A fire-extinguishing cylinder stands on the floor against a steel partition. While the container is on the road, something must keep it from tipping.

- Cylinder: 300 mm in diameter, 95 kg filled, body 1180 mm high with its top 120 mm rounded. It touches the partition.
- Fixing height: 835 mm above the floor.
- Partition: 2 mm steel sheet, reached from the cylinder's side only. It has two 3.8 mm pilot holes, 180 mm to each side of the cylinder's axis, for 4.8 mm tapping screws with 9 mm heads.
- Load: 1 g in any level direction, with the centre of mass taken at half the body's height.
- The cylinder is exchanged for refilling, so this part comes off and goes back on.
- Equipment room with filtered outside air; 200 a year.

At 1 g, 932 N acts 590 mm up. Held by one band at 835 mm, that is 932 x 590 / 835 = 660 N at the band.

That sum takes the cylinder's foot as held, and only friction holds it. The other 272 N needs a coefficient of 272 / 932 = 0.29, and smooth painted steel may give only 0.2, so with one band the foot can slide out. So each cylinder gets two of these bands, one at 835 mm and one 200 mm above the floor. The upper band carries 932 x 390 / 635 = 572 N, or 286 N on each screw, and the lower one 360 N; nothing is left to friction. Both are the same part, which makes 400 bands a year. I ask the partition's designer for two more 3.8 mm pilot holes, 200 mm above the floor and again 180 mm to each side of the cylinder's axis.

I make the band from one strip of 4 mm S235, 40 mm wide: laser cut, rolled to a half circle of 300 mm inside diameter, and folded out into two feet. Straight sides run back to the partition, so the cylinder is enclosed on three sides and the partition is the fourth.

Each foot is 45 mm long. Its 5.5 mm hole lies 26 mm outside the strip's straight side, which leaves room for the screw head and a driver. That distance also bends the foot: in the upper band, 286 N x 28 mm over 107 mm³ is about 75 MPa, before any prying. Sideways the band is weaker. If its straight sides act as legs held at both ends, 286 N x 75 mm gives some 200 MPa, close to yield, so that direction must be tested. Two screws release each band. Zinc plating suits a part that is handled at each refill.

The part in FreeCAD (millimetres):

```python
"""Cylinder band. Its feet lie on the partition at y = 0, the cylinder's axis is at x = 0, and z = 0 is the middle of the band's width, 835 above the floor.
A second band, the same part, holds the cylinder 200 above the floor.
PIPE_Y and BAND_Z are places in the container; BAND_Z counts from the ground, 215 below the floor."""

import math

import FreeCAD as App
import Part
from FreeCAD import Vector


def grid(us, vs):
    return [(u, v) for u in us for v in vs]


def pair(apart, middle=0):
    return (middle - apart / 2, middle + apart / 2)


PIPE_Y = 2000
BOTTLE_D = 300
BAND_Z = 1050
BAND_T = 4
BAND_SCREWS = grid(pair(BOTTLE_D + 60, PIPE_Y), [BAND_Z])
CLEAR = {3: 3.4, 4: 4.5, 5: 5.5, 6: 6.6, 8: 9, 10: 11, 12: 13.5}


def line(a, b):
    return Part.LineSegment(Vector(*a), Vector(*b)).toShape()


def arc(a, middle, b):
    return Part.Arc(Vector(*a), Vector(*middle), Vector(*b)).toShape()


inside = BOTTLE_D
depth = BOTTLE_D
foot = 45
t = BAND_T
width = 40
holes = [y - PIPE_Y for y, _ in BAND_SCREWS]

r = inside / 2
z = -width / 2
bend = r + 2 * t  # x of the bend centres, which lie 2 * t above the foot's underside
k = math.sqrt(0.5)

section = Part.Wire([
    # face toward the bottle, from the left foot to the right one
    line((-r - foot, 0, z), (-bend, 0, z)),
    arc((-bend, 0, z), (-bend + 2 * t * k, 2 * t - 2 * t * k, z), (-r, 2 * t, z)),
    line((-r, 2 * t, z), (-r, depth - r, z)),
    arc((-r, depth - r, z), (0, depth, z), (r, depth - r, z)),
    line((r, depth - r, z), (r, 2 * t, z)),
    arc((r, 2 * t, z), (bend - 2 * t * k, 2 * t - 2 * t * k, z), (bend, 0, z)),
    line((bend, 0, z), (r + foot, 0, z)),
    # and back along the outside
    line((r + foot, 0, z), (r + foot, t, z)),
    line((r + foot, t, z), (bend, t, z)),
    arc((bend, t, z), (bend - t * k, 2 * t - t * k, z), (r + t, 2 * t, z)),
    line((r + t, 2 * t, z), (r + t, depth - r, z)),
    arc((r + t, depth - r, z), (0, depth + t, z), (-r - t, depth - r, z)),
    line((-r - t, depth - r, z), (-r - t, 2 * t, z)),
    arc((-r - t, 2 * t, z), (-bend + t * k, 2 * t - t * k, z), (-bend, t, z)),
    line((-bend, t, z), (-r - foot, t, z)),
    line((-r - foot, t, z), (-r - foot, 0, z)),
])
saddle = Part.Face(section).extrude(Vector(0, 0, width))

for x in holes:
    saddle = saddle.cut(Part.makeCylinder(CLEAR[5] / 2, t + 2, Vector(x, -1, 0), Vector(0, 1, 0)))

result = saddle
Part.show(result)
```
